Each of the arm's three pivots has an open end where dust and rain can reach an oil-soaked bronze bush. Close it.

The bush sits in a steel boss 54 mm across. The boss's outer face is flat and has two M3 threads, 7 mm deep and 46 mm apart across the centre. The 30 mm pivot pin turns inside and ends 1 mm below that face; it is held elsewhere, so it puts no load on the closure. The screws at hand are M3 × 8. The arm gets knocked against door frames, and the closure has to come off with a hex key for a look at the bush. Three a robot, 36 a year.

With no load to carry and a flat face to sit on, a plain disc is enough. The pin stops 1 mm short of the face, so the disc needs no recess and can be laser-cut from sheet with no further work than coating.

It is 3 mm mild steel, stiff enough to stay flat on two screws and to take a knock. An M3 × 8 screw then reaches 5 mm into the boss, inside the 7 mm of thread. The disc is 56 mm across, 1 mm beyond the boss all round, which covers the edge of the joint. Two 3.4 mm holes on the 46 mm circle are its only other features.

The part in CadQuery (millimetres):

```python
"""Pivot cap."""

import cadquery as cq

T3 = 3.04
CLEAR = {3: 3.4, 4: 4.5, 5: 5.5, 6: 6.6, 8: 9, 10: 11, 12: 13.5}
BOSS = (54, 18)
SENSOR_PCD = 46

cap = (
    cq.Workplane("XY")
    .circle(BOSS[0] / 2 + 1)
    .polarArray(SENSOR_PCD / 2, 90, 360, 2)
    .circle(CLEAR[3] / 2)
    .extrude(T3)
)

result = cap
```
